Three rectifier packs feed one choke lead, and this part joins them. Datum: the middle pack's minus terminal, x to the right, y up, z out from the wall. The terminals are M5, 13 mm wide, at x -25, 0 and 25. The choke lead offers an M6 thread at x 30, y 85, with its face at z 27.3. It carries a steady 100 A, and the packs take turns: each carries the full 100 A for a third of the time.

Other live metal must stay 5.5 mm away. Posts 12 mm across rise at y -20 in front of every pack. Firing tabs, 2.8 mm wide and flush with z 0, stand at y 18 and 23; the nearest to the choke side are at x 17. Air reaches 70 °C. We build 4,000 drives a year, with one in each.

One piece of 3 mm copper avoids extra joints. A strip 13 mm wide lies across the three terminals, 7.5 mm clear of the posts. At the last hole it has (13 - 5.8) x 3 = 21.6 mm² for the current of the other two packs. That is 100 A for two thirds of the time, which heats like a steady 100 x √(2/3) = 82 A, or 3.8 A/mm².

A leg 15 mm wide then climbs to the choke: 100 / 45 = 2.2 A/mm². Centred under the choke bolt it would pass about 5.5 mm from the firing tab, with nothing left for play in the holes. It is therefore moved outward by 6.5 mm, to x 29 to 44, and widens inward at its end to surround the bolt. Two bends at y 16 lift it by 27.3 mm.

The holes are oversize, 5.8 and 7 mm, to take up tolerances between packs and choke. At one a drive, laser cutting and folding need no press tool. The bar is then deburred and tinned.

The part in build123d (millimetres):

```python
"""Rectifier minus bar."""

from build123d import *

HEIGHT = 680
CLEAR = {3: 3.4, 4: 4.5, 5: 5.5, 6: 6.6}  # clearance holes
MAINS_X = -84
DECK_Z = 92
POLE_PITCH = 25
PACK_Y = 345
PACK = (20, 93, 30)
PACK_PITCH = 20
PACK_TOP = DECK_Z + PACK[2]
CHOKE_AT, CORE_Z = (MAINS_X, 547), 66
LEG = 30
STACK = 78
CORE_W = 3 * LEG
BOBBIN_WALL = 2.3
BAR_W, BAR_T = 15, 3
START_Z = STACK + BOBBIN_WALL
START_LEAD_Y = -97
CHOKE_INLETS = [(CHOKE_AT[0] + s * LEG, CHOKE_AT[1] + START_LEAD_Y) for s in (-1, 1)]
INLET_Z = CORE_Z + START_Z + BAR_T
COMB_W = 13
GATE_TAB_ROOM = 6.5


def beside(x):
    """Sketch plane y, z; it faces +x."""
    return Plane.YZ.offset(x)


def discs(plane, points, diameter):
    with BuildSketch(plane) as sketch:
        with Locations(*points):
            Circle(diameter / 2)
    return sketch.sketch


def outline(plane, points, radius=0):
    clockwise = sum((b[0] - a[0]) * (b[1] + a[1]) for a, b in zip(points, [*points[1:], points[0]])) > 0
    with BuildSketch(plane) as sketch:
        Polygon(*(points[::-1] if clockwise else points), align=None)
        if radius:
            fillet(sketch.vertices(), radius)
    return sketch.sketch


def bent(plane, points, thickness, radius=None):
    """Section of bent sheet. The points follow one face, and the metal lies to their left."""
    radius = radius or thickness
    near = [Vector(*p) for p in points]
    ways = [(b - a).normalized() for a, b in zip(near, near[1:])]
    lefts = [Vector(-w.Y, w.X) for w in ways]
    far = [p + (a + b) * (thickness / (1 + a.dot(b))) for p, a, b in zip(near, [lefts[0], *lefts], [*lefts, lefts[-1]])]
    with BuildSketch(plane) as sketch:
        Polygon(*near, *far[::-1], align=None)
        for k in range(1, len(near) - 1):
            inner, outer = (far[k], near[k]) if ways[k - 1].cross(ways[k]).Z > 0 else (near[k], far[k])
            fillet(sketch.vertices().sort_by_distance(inner)[0], radius)
            fillet(sketch.vertices().sort_by_distance(outer)[0], radius + thickness)
    return sketch.sketch


def trim_to(sketch):
    extrude(sketch, HEIGHT, both=True, mode=Mode.INTERSECT)


def rectifier_bar_plan(side, reach, aside):
    """A comb across the three packs, with a leg to the choke on one side (1 is right). A positive aside moves the leg outward, away from the firing tabs; at its end it widens inward round the bolt."""
    near, far, neck = LEG - BAR_W / 2 + aside, LEG + BAR_W / 2 + aside, reach - 9
    outer = [(far, neck + aside), (far - aside, neck), (far - aside, reach + 9)] if aside < 0 else [(far, reach + 9)]
    inner = [(near - aside, reach + 9), (near - aside, neck), (near, neck - aside)] if aside > 0 else [(near, reach + 9)]
    corners = [(-POLE_PITCH - 8, -COMB_W / 2), (far, -COMB_W / 2), *outer, *inner, (near, COMB_W / 2), (-POLE_PITCH - 8, COMB_W / 2)]
    with BuildSketch() as plan:
        add(outline(Plane.XY, [(side * x, y) for x, y in corners], 2))
        add(discs(Plane.XY, [(k * POLE_PITCH, 0) for k in (-1, 0, 1)], CLEAR[5] + 0.3), mode=Mode.SUBTRACT)
        add(discs(Plane.XY, [(side * LEG, reach)], CLEAR[6] + 0.4), mode=Mode.SUBTRACT)
    return plan.sketch


reach, rise, knee = CHOKE_INLETS[1][1] - PACK_Y - PACK_PITCH, INLET_Z - PACK_TOP, 16
with BuildPart() as bar:
    extrude(bent(beside(0), [(-COMB_W, 0), (knee, 0), (knee, rise), (reach + BAR_W, rise)], BAR_T), CORE_W, both=True)
    trim_to(rectifier_bar_plan(1, reach, GATE_TAB_ROOM))

result = bar.part
```
